We need the front of the carriage cover, the face that the operator works at. The carriage's base is 640 above the floor and he stands in front of it. Take z from the base's underside and x rearward from the front rollers.

The base's front edge is at x -18. Flat side sheets, 297 apart inside, are joined to this part along both edges. Behind it the deck lies at z 180, starting at x 139. Nothing may reach past x 197, where a lid lifts off.

Two instruments go in:
- controller, 270 x 170, body 240 x 146 and 45 deep, M4 at ±128, ±78;
- height controller, 170 x 64, body 148 x 52 and 36 deep, M3 at ±80, ±25.

They weigh 1.3 and 0.35 kg. Driver plugs below reach z 104 from x 125 rearward. Sparks and dust fly about. 300 a year.

The instruments sit low for a standing man, so the face slopes at 40 degrees and looks up at him. Both fit one above the other on one flat, 20 apart. That flat has to climb above the deck, so the sheet runs on into a hump 287 high, turns over and comes back down to the deck at x 147. The hump stays short of x 197, so the lid is free.

One sheet of DC01, 1.5 thick and 297 wide, makes chin, nose, desk and hump. There is then no seam across the face for dust or sparks to enter. The nose has an outside radius of 40 and the hump's two edges 13.5. They are bent in small steps, which needs no press tool.

The laser cuts the windows 1 mm larger than the instrument bodies. Holes of 5.4 and 4.2 take pressed-in M4 and M3 nuts, since nobody can hold a nut behind a closed cover. It is powder coated once welded to its neighbours.

CAD program (build123d, mm):

```python
"""Cover front. Chin, nose, sloped desk and hump in one sheet, in the carriage's frame."""

import math
from build123d import *

RIGHT, BACK, UP = Vector(1, 0, 0), Vector(0, 1, 0), Vector(0, 0, 1)
FRONT = -BACK
CLINCH_HOLE = {3: 4.2, 4: 5.4}


def corners(x, y):
    return [(-x, -y), (x, -y), (x, y), (-x, y)]


def polar(r, angle):
    return r * math.cos(math.radians(angle)), r * math.sin(math.radians(angle))


SHEET = 1.5
COVER_W = 300
SKIRT_Z = -2
DECK_Z = 180
INNER_W = COVER_W - 2 * SHEET
SLOPE, SLOPE_FOOT = 40, (-61, 96)
CHIN, CHIN_ANGLE, NOSE_R = (-22, SKIRT_Z), 135, 40
HUMP_S, HUMP_END, HUMP_BACK, HUMP_R = 305, 36, 60, 13.5
PANEL_S = 100
PANEL_BODY = (240, 146, 45)
PANEL_SCREWS = corners(128, 78)
HEIGHT_S = 237
HEIGHT_BODY = (148, 52, 36)
HEIGHT_SCREWS = corners(80, 25)


def on_slope(s):
    run, rise = polar(s, SLOPE)
    return SLOPE_FOOT[0] + run, SLOPE_FOOT[1] + rise


def meet(a, a_angle, b, b_angle):
    """Where two lines cross, each given by a point and an angle."""
    (ux, uy), (vx, vy) = polar(1, a_angle), polar(1, b_angle)
    along = ((b[0] - a[0]) * vy - (b[1] - a[1]) * vx) / (ux * vy - uy * vx)
    return a[0] + along * ux, a[1] + along * uy


NOSE = meet(CHIN, CHIN_ANGLE, SLOPE_FOOT, SLOPE)
HUMP_TOP = on_slope(HUMP_S)
HUMP_TIP = tuple(a + b for a, b in zip(HUMP_TOP, polar(HUMP_END, SLOPE - 90)))
HUMP_FOOT = meet(HUMP_TIP, HUMP_BACK, (0, DECK_Z), 0)


def put(at, z=UP, x=None):
    """A place: its origin, the way of its z, and that of its x."""
    return Plane(origin=Vector(at), z_dir=z, x_dir=x if x is not None else (BACK if abs(z.X) > 0.9 else RIGHT)).location


def slope_place(s):
    x, z = on_slope(s)
    normal = polar(1, SLOPE + 90)
    return put((x, 0, z), Vector(normal[0], 0, normal[1]), FRONT)


def outline(points, plane=Plane.XY):
    """A closed outline; a point's third number rounds that corner."""
    with BuildSketch() as sketch:
        Polygon(*[p[:2] for p in points], align=None)
        for x, y, r in (p for p in points if len(p) == 3):
            fillet(sketch.vertices().sort_by_distance((x, y, 0))[0], r)
    face = sketch.face()
    return plane * (face if face.normal_at().Z > 0 else -face)


def folded(path, thickness, plane=Plane.XY):
    """The edge of a bent sheet whose outside follows the path, turning right at each (x, y, outside radius)."""
    ways = [(Vector(b[:2]) - Vector(a[:2])).normalized() for a, b in zip(path, path[1:])]
    inside = []
    for point, before, after in zip(path, ways[:1] + ways, ways + ways[-1:]):
        inward = (before + after).cross(UP) / (1 + before.dot(after))
        inside.append((point[0] + inward.X * thickness, point[1] + inward.Y * thickness, *(r - thickness for r in point[2:])))
    return outline([*path, *reversed(inside)], plane)


edge = folded([CHIN, (*NOSE, NOSE_R), (*HUMP_TOP, HUMP_R), (*HUMP_TIP, HUMP_R), HUMP_FOOT], SHEET, Plane.XZ)
with BuildPart() as front:
    extrude(edge, INNER_W / 2, both=True)
    for s, body, screws, d in ((PANEL_S, PANEL_BODY, PANEL_SCREWS, 4), (HEIGHT_S, HEIGHT_BODY, HEIGHT_SCREWS, 3)):
        with BuildSketch(Plane(slope_place(s))):
            RectangleRounded(body[0] + 1, body[1] + 1, 2)
            with Locations(screws):
                Circle(CLINCH_HOLE[d] / 2)
        extrude(amount=-SHEET, mode=Mode.SUBTRACT)

result = front.part
```
